This part hangs the floor lamp under the robot's front and carries the sliding nose. 100 a year. Zero is the lamp's centre; y runs back, heights are from the floor.

- Chassis: underside at 100, M4 threads at x = ±55 and ±140, y = 79.
- Front castors, at x = ±160: plates under the chassis from y = 90.5 back; wheels, 75 high, swing forward to y = 61.
- Struts: faces at y = 57, M5 threads at x = ±70, height 84.
- Body gap: 330 wide from y = 45 back.
- Lamp: heat sink on top at 52, light opening 352 x 36, M3 screws at x = 0 and ±140, y = ±26.5. Warm air exits through 28 x 40 areas at x = ±195.
- ABS nose: 5.5 mm shoulder screws at x = ±220, y = -19 and 25. It slides 4 back and must then stop; its inner face rests at y = -77.
- Rubber edges, 100 long and 10 deep, at x = ±150, push it out.
- Drop sensors below: M3 at x = ±187 and ±209, y = -41. Leads pass at x = ±174, y = -43.

Loads: 500 N rearward, or a 200 N foot at y = -82.

One sheet, bent twice, gives a floor for the lamp, a wall against the struts and a flange under the chassis. It is 3.04 mm thick, laser cut and powder coated.

The floor is 460 mm wide and narrows to 320 mm to pass the body's gap. At the bend the foot's moment is 200 × 139 = 27.8 N m, over 493 mm3: 56 MPa. The weak place is beside the lamp, where opening, vents and screw slots leave only 39 mm of width. The bolted heat sink bridges it, and S355 adds margin; a foot at one corner should still be tested.

The nose screws run in slots 6.5 wide and 10.5 long. The length allows the 4 mm stroke plus 1 mm. The width lets the ABS nose grow about 0.7 mm more than steel over 440 mm and 20 K. The front edge, at y = -73, is the stop. Two notches set the sheet back to y = -67.3, so the rubber edges start 0.3 mm squeezed.

The model, in FreeCAD:

```python
"""Lamp tray. It hangs under the front step and reaches into the nose, which stops on its front edge. The origin lies under the middle of the lamp, on the tray's underside, 48.96 above the floor. Constants such as NOSE_Y are measured from the drive axle, 325 behind it."""

import FreeCAD as App
import Part
from FreeCAD import Vector


def corners(x, y):
    return [(i * x, j * y) for j in (-1, 1) for i in (1, -1)]


def pair(x, y=0):
    return [(s * x, y) for s in SIDES]


SIDES = (1, -1)  # the robot's left, then its right
HEAVY = 3.04
CLEAR = {3: 3.4, 4: 4.5, 5: 5.5, 6: 6.6, 8: 9}  # clearance holes
SHOULDER_D = 5.5
WALL = 3
NOSE_Y = -405
NOSE_LUG_X = 220
NOSE_LUG_Y = -322
NOSE_LUG_PITCH = 44
NOSE_SLOT = 6.5  # on the shoulder screws, with room for the plastic nose to grow and shrink across the steel tray
BUMPER_TRAVEL = 4  # the whole nose is the bumper: it slides back on two safety edges, which switch after 2 and push it out again
EDGE = (100, 10, 10)
EDGE_X = 150
EDGE_PRELOAD = 0.3
STEP_Z = 100
CHASSIS_Y = 262
UV_Y, UV_TRAY_TOP, UV_TRAY_WIDE, UV_TRAY_X, UV_NECK_X = -325, 52, -285, 230, 160
UV_TRAY_Z, UV_TRAY_FRONT, UV_TRAY_WALL = UV_TRAY_TOP - HEAVY, NOSE_Y + WALL + BUMPER_TRAVEL, -CHASSIS_Y - 6
UV_TRAY_SCREWS = pair(55, -246) + pair(140, -246)
STRUT_X = 85
STRUT_Z = 74.5
STRUT_HOLE_X = 15
STRUT_HOLE_Z = 9.5
UV_OPENING = (352, 36)
UV_VENT, UV_VENT_R, UV_VENT_X = (28, 40), 5, 195  # the fans draw from the base, and their warm air leaves toward the floor
UV_SCREWS = [(x, y) for x in (-140, 0, 140) for y in (-26.5, 26.5)]
DROP_X, DROP_Y, DROP_HOLES = 198, -366, ((-11, 0), (11, 0))
NOSE_GLOW_Y = -368
LAMP_WAY_X = 174


def rounded(x, y, width, length, radius):
    """Upright block around x, y with rounded corners, reaching through the whole tray."""
    block = Part.makeBox(width, length, 2 * rise, Vector(x - width / 2, y - length / 2, -1))
    return block.makeFillet(radius, [e for e in block.Edges if e.BoundBox.ZLength > rise])


def slot(x, y, travel, width):
    """Upright slot around x, y, with its end centres travel apart along y."""
    r, h = width / 2, travel / 2
    a, b = Vector(x + r, y - h, -1), Vector(x + r, y + h, -1)
    c, d = Vector(x - r, y + h, -1), Vector(x - r, y - h, -1)
    outline = Part.Wire([
        Part.LineSegment(a, b).toShape(),
        Part.Arc(b, Vector(x, y + h + r, -1), c).toShape(),
        Part.LineSegment(c, d).toShape(),
        Part.Arc(d, Vector(x, y - h - r, -1), a).toShape(),
    ])
    return Part.Face(outline).extrude(Vector(0, 0, 2 * rise))


def holes(diameter, points, depth=60, plane=App.Placement()):
    """Holes at points of a plane, reaching depth to both sides of it."""
    cylinders = []
    for x, y in points:
        cylinder = Part.makeCylinder(diameter / 2, 2 * depth)
        cylinder.Placement = plane.multiply(App.Placement(Vector(x, y, -depth), App.Rotation()))
        cylinders.append(cylinder)
    return cylinders


def moved(points, by):
    return [(x + by[0], y + by[1]) for x, y in points]


STRUT_FRONT_SCREWS = pair(STRUT_X - STRUT_HOLE_X, STRUT_Z + STRUT_HOLE_Z)  # x and z
NOSE_SCREWS = moved(corners(NOSE_LUG_X, NOSE_LUG_PITCH / 2), (0, NOSE_LUG_Y))
EDGE_Y = NOSE_Y + WALL + EDGE[1] - EDGE_PRELOAD  # the tray's edge behind a safety edge
DROP_SCREWS = [p for s in SIDES for p in moved(DROP_HOLES, (s * DROP_X, DROP_Y))]
LAMP_WAYS = pair(LAMP_WAY_X, NOSE_GLOW_Y)  # cable holes

wall, rise, back = UV_TRAY_WALL - UV_Y, STEP_Z - UV_TRAY_TOP, (0, -UV_Y)
front = UV_TRAY_FRONT - UV_Y

# bent strip, seen along x
section = [
    (front, 0), (wall, 0), (wall, rise), (wall + 32, rise),
    (wall + 32, rise + HEAVY), (wall - HEAVY, rise + HEAVY), (wall - HEAVY, HEAVY), (front, HEAVY),
]
outline = Part.makePolygon([Vector(-UV_TRAY_X, y, z) for y, z in section + section[:1]])
tray = Part.Face(outline).extrude(Vector(2 * UV_TRAY_X, 0, 0))
inside = [(wall - HEAVY, HEAVY), (wall, rise)]
outside = [(wall, 0), (wall - HEAVY, rise + HEAVY)]
for radius, bends in ((HEAVY, inside), (2 * HEAVY, outside)):
    middles = [Vector(0, y, z) for y, z in bends]
    tray = tray.makeFillet(radius, [e for e in tray.Edges if any(e.CenterOfMass.distanceToPoint(m) < 0.01 for m in middles)])

cuts = [rounded(x, y, 200, 100, 8) for x, y in pair(UV_NECK_X + 100, UV_TRAY_WIDE - UV_Y + 50)]
cuts += [rounded(x, y - 10, EDGE[0] + 20, 20, 3) for x, y in pair(EDGE_X, EDGE_Y - UV_Y)]
cuts += [slot(x, y, BUMPER_TRAVEL + 1 + SHOULDER_D - NOSE_SLOT, NOSE_SLOT)
         for x, y in moved(NOSE_SCREWS, (0, BUMPER_TRAVEL / 2 - UV_Y + 0.5))]
cuts.append(rounded(0, 0, *UV_OPENING, 4))
cuts += [rounded(x, y, *UV_VENT, UV_VENT_R) for x, y in pair(UV_VENT_X)]
cuts += holes(CLEAR[4], moved(UV_TRAY_SCREWS, back)) + holes(CLEAR[3], UV_SCREWS) + holes(12, moved(LAMP_WAYS, back))
upright = App.Placement(Vector(0, wall, 0), App.Rotation(Vector(1, 0, 0), 90))
cuts += holes(CLEAR[5], moved(STRUT_FRONT_SCREWS, (0, -UV_TRAY_Z)), 5, upright)
cuts += holes(3, moved(DROP_SCREWS, back))  # M3

result = tray.cut(cuts).removeSplitter()
Part.show(result)
```
